- A moving ornament on the side of a toy: it spins about half a turn each time the toy is worked, and should be the first thing a child notices.
- It moves no air.
- Mounts on the end of a 5 mm dowel. Datum: the dowel's centre and the propeller's inner face.
- Nearest fixed piece within its sweep: 8 mm inward of that face. Nothing limits its radius up to 100 mm.
- Children will stop it with a finger. If the drive behind it does not give way first, it must slip on the dowel at about 0.2 N m. It must not hurt.
- It should stay at any angle, without a heavy side.
- Last wooden piece to be fitted, by hand. Indoors.
- 20,000 per year.

Since it only has to be seen, the propeller can be flat: one piece of 3 mm plywood, routed, with the face grain along the blades. Twisted blades would need another process and do nothing more here.

It spans about 182 mm. The two blades are the same curve turned through 180 degrees, so it balances on its centre. Each blade widens to about 17 mm half-way out, which makes the turn visible from across a table.

The narrowest place near the hub is about 10.5 mm wide, 15 mm from the centre. A finger at the tip meets at most 0.2 N m / 0.09 m = 2.2 N. That gives some 170 N mm there, and 170 / (3 x 10.5² / 6) = 3 MPa. The tips are blunted to a 0.8 mm radius.

The bore is 4.9 mm, a push fit on the 5 mm dowel. It holds the light propeller and is meant to slip before the dowel or a blade breaks. No glue goes here.

CAD program (FreeCAD, mm):

```python
"""Propeller."""

import FreeCAD as App
import Part
from FreeCAD import Vector

PLY = 3
PUSH_HOLE = 4.9  # for a wheel that is pushed on dry: it slips at about 0.2 N m, half of what its dowel bears
CORNER = 0.8  # inside corners and slot reliefs are routed, not die-cut
POINT = 0.8  # the radius that blunts a sharp point
PROPELLER_HUB = 9.5
BLADE_TIP = (92, 0)
BLADE_FRONT = [(7, 6.5), (15, 6), (31, 10.5), (47, 12.5), (62, 12), (77, 9), (86, 5), BLADE_TIP]
BLADE_BACK = [BLADE_TIP, (81, 0), (68, 0), (48, -4.5), (28, -5.5), (14, -4.5), (7, -6.5)]


def turned(point):
    """The point after half a turn about the hub."""
    return -point[0], -point[1]


def outline(*runs):
    """The edges of a closed outline. A run is three points of an arc, or more points of a curve."""
    edges = []
    for run in runs:
        points = [Vector(x, y, 0) for x, y in run]
        if len(points) == 3:
            curve = Part.Arc(*points)
        else:
            curve = Part.BSplineCurve()
            curve.interpolate(points)
        edges.append(curve.toShape())
    return edges


def rounding(a, b, radius):
    """The arc that rounds the corner from edge a to edge b, and the parameters where it meets them."""
    s, t = a.LastParameter, b.FirstParameter
    corner = a.valueAt(s)
    left = a.derivative1At(s).cross(b.derivative1At(t)).z > 0
    side = Vector(0, 0, 1 if left else -1)

    def centre(edge, u):
        return edge.valueAt(u) + side.cross(edge.derivative1At(u)).normalize() * radius

    # slide both contact points until they share one centre
    for _ in range(60):
        da, db = a.derivative1At(s), b.derivative1At(t)
        gap = centre(b, t) - centre(a, s)
        if gap.Length < 1e-10:
            break
        across = da.cross(db).z
        s += gap.cross(db).z / across
        t += gap.cross(da).z / across

    middle = centre(a, s)
    middle = middle + (corner - middle).normalize() * radius
    return Part.Arc(a.valueAt(s), middle, b.valueAt(t)).toShape(), s, t


def routed(edges, radii):
    """The face in the outline, with the cutter's radius in its inside corners, and its sharp points blunted."""
    corners = [rounding(a, b, radius) for a, b, radius in zip(edges, edges[1:] + edges[:1], radii)]
    rounded = []
    for i, edge in enumerate(edges):
        start = corners[i - 1][2]
        arc, end, _ = corners[i]
        rounded += [edge.Curve.toShape(start, end), arc]
    return Part.Face(Part.Wire(rounded))


runs = [BLADE_FRONT, BLADE_BACK, [BLADE_BACK[-1], (0, -PROPELLER_HUB), turned(BLADE_FRONT[0])]]
edges = outline(*runs, *[[turned(p) for p in run] for run in runs])

blank = routed(edges, [POINT, CORNER, CORNER] * 2).extrude(Vector(0, 0, PLY))
hole = Part.makeCylinder(PUSH_HOLE / 2, PLY + 2, Vector(0, 0, -1))

result = blank.cut(hole)
Part.show(result)
```
